- Job: one of two short fangs that hang from the face of a toy spider.
- Face: a plastic wall 1.8 mm thick, curved to about 26 mm radius outside. Its lower rim is the datum, 19 mm above the floor.
- Notch for the fang: 3.3 mm wide, open at the rim and closed 4.8 mm above it.
- After the fang is in, a flat plate closes the notch at rim level.
- Room behind the wall: 3.5 mm deep, and 7.2 mm wide at the rim, widening to 7.5 mm at 2 mm above it.
- Load: a straight outward pull of 50 N must not take it off, even if glue fails.
- The tip must be blunt and stay clear of the floor.
- Side actions in the mould are to be avoided. Yearly need: 200,000.

Since glue may fail, the shape itself has to hold 50 N. A key, 3 mm wide and 4.4 mm high, slides up the notch and carries an anchor behind the wall. The anchor is 7 mm square and 1.8 mm thick, so it overlaps the notch by about 1.8 mm on each side. The plate below then stops the fang from sliding out. The pull puts 50 / (3 × 4.4) = 3.8 MPa on the key, which is little for ABS; the anchor's bending is left to a pull test.

Fang, key and anchor are one moulding, drawn along the fang's length. Drawn from the front, the anchor would be an undercut. The mould parts at the widest line, and everything tapers away from there both ways.

Outside, the fang is 7.6 mm wide and 15 mm long, with a tip of 1.1 mm radius. Its back follows the face's curve, and the anchor keeps 0.2 mm of play behind the wall.

CAD program (build123d, mm):

```python
"""Fang. Its key slides up into a notch of the rim, with the anchor behind the wall; a flat plate shuts the notch.

The origin lies on the outside of the face, 2.5 mm above the rim; y points up and z out of the face.
"""

import math
from build123d import *

WALL = 1.8
DRAFT = 0.6  # degrees
PLAY = 0.2  # between mouldings
LEAD_IN = 0.3
FANG_W, FANG_UP, FANG_DOWN, FANG_TIP_R = 7.6, 4.2, 10.8, 1.1
FANG_FLATTEN, FANG_STAND, FANG_SEAT_R = 0.85, 0.6, 26
FANG_KEY_W, FANG_KEY_H = 3, 4.4
FANG_ANCHOR_W, FANG_ANCHOR_H, FANG_ANCHOR_T = 7, 7, 1.8  # behind the wall, so that a fang cannot be pulled off
FANG_REACH = WALL + PLAY + FANG_ANCHOR_T


def level(z):
    return Plane.XY.offset(z)


def slope(height, angle=DRAFT):
    return abs(height) * math.tan(math.radians(angle))


def turned(profile):
    """A solid of revolution about z through the points (r, z)."""
    return Solid.revolve(Face(Wire.make_polygon([(r, 0, z) for r, z in profile])), 360, Axis.Z)


def slab(x0, x1, y0, y1, z0, z1, draft=DRAFT):
    """A block with that outline at z0, which narrows toward z1."""
    less = slope(z1 - z0, draft)
    outline = lambda z, s: Wire.make_polygon([(min(x0, x1) + s, min(y0, y1) + s, z), (max(x0, x1) - s, min(y0, y1) + s, z), (max(x0, x1) - s, max(y0, y1) - s, z), (min(x0, x1) + s, max(y0, y1) - s, z)])
    return Solid.make_loft([outline(z0, 0), outline(z1, less)], ruled=True)


def face_drum(radius, lean):
    """The head's curve behind a fang, as a drum about y whose radius grows by the lean away from y = 0."""
    more = slope(2 * FANG_DOWN, lean)
    return Pos(0, 0, -FANG_SEAT_R) * Rot(90, 0, 0) * Rot(0, 0, -90) * turned([(0, -2 * FANG_DOWN), (radius + more, -2 * FANG_DOWN), (radius, 0), (radius + more, 2 * FANG_DOWN), (0, 2 * FANG_DOWN)])


def fang_block(width, z0, z1, top):
    """A block from the key's underside to top, drafted both ways from y = 0."""
    return Rot(-90, 0, 0) * (slab(-width / 2, width / 2, -z0, -z1, 0, top) + slab(-width / 2, width / 2, -z0, -z1, 0, -FANG_KEY_H / 2))


tip = (FANG_TIP_R * math.cos(math.radians(28)), FANG_TIP_R * (1 - math.sin(math.radians(28))) - FANG_DOWN)
with BuildPart() as part:
    with BuildSketch(level(0)):
        with BuildLine():
            EllipticalCenterArc((0, 0), FANG_W / 2, FANG_UP, start_angle=0, arc_size=90)
            flank = TangentArc((FANG_W / 2, 0), tip, tangent=(0, -1))
            TangentArc((0, -FANG_DOWN), flank @ 1, tangent=(1, 0))
            Line((0, -FANG_DOWN), (0, FANG_UP))
        make_face()
    revolve(axis=Axis.Y)
    scale(by=(1, 1, FANG_FLATTEN), about=(0, 0, 0))
    add(Pos(0, 0, FANG_STAND) * part.part, mode=Mode.REPLACE)
    add(face_drum(FANG_SEAT_R + 0.03, DRAFT), mode=Mode.SUBTRACT)
    add(fang_block(FANG_KEY_W, FANG_STAND, -FANG_REACH + LEAD_IN, FANG_KEY_H / 2))  # key
    add(fang_block(FANG_ANCHOR_W, -WALL, -FANG_REACH, FANG_ANCHOR_H - FANG_KEY_H / 2) & face_drum(FANG_SEAT_R - WALL - PLAY, -DRAFT))  # anchor

result = part.part
```
